- Ten sealed battery blocks lie in a sheet-steel tray under a screwed-on lid. This piece stops them rattling and lifting; there are two in each tray, one along each side.
- Gap from the blocks' tops to the lid's underside: 2 mm nominal, varying with the blocks.
- The blocks form two columns of five. Measured from the tray's centre line, a column's flat top runs from 5.6 to 89.6 mm. The row is 545 mm long, with 10 mm spaces between blocks.
- The lid is 1 mm sheet, screwed only at its ends, and stiff only near its side skirts, whose inner faces are 93.7 mm from the centre line.
- It must stay in place on the lid while the lid is fitted.
- 0 to 40 °C, squeezed for up to five years.
- 32,000 a year.

The gap varies, so the piece has to be soft and thicker than the gap: 3 mm foam squeezed to 2 mm still presses if a block is a few tenths low.

A wide pad would push up the middle of a thin lid that is held only at its ends. I use a strip just 10 mm wide and place it 84 mm from the centre line. It then covers 79 to 89 mm, still on the blocks' flat tops but beside the skirt, where the lid is stiff.

At 545 mm long, one strip touches all five blocks of its column, which is quicker to place than five small pads.

It is cut from adhesive-backed sheet on a steel-rule die, and the adhesive holds it to the lid during assembly. The corners are rounded at 2 mm. How much squeeze is left after five years needs a test on the chosen foam.

The part in CadQuery (millimetres):

```python
"""Top pad. Soft foam, narrow and next to a skirt, so that the lid stays flat."""

import cadquery as cq

TRAY_T = 1
BLOCK = (90, 101, 70)
FRONT_GAP = 6
ROW_GAP = 10
PAD_T = 3
ROW_YS = [TRAY_T + FRONT_GAP + k * (BLOCK[1] + ROW_GAP) for k in range(5)]
STACK_END = ROW_YS[-1] + BLOCK[1]
width = 10
length = STACK_END - ROW_YS[0]
t = PAD_T

result = (
    cq.Workplane("XY")
    .rect(width, length)
    .extrude(t)
    .edges("|Z")
    .fillet(2)
)
```
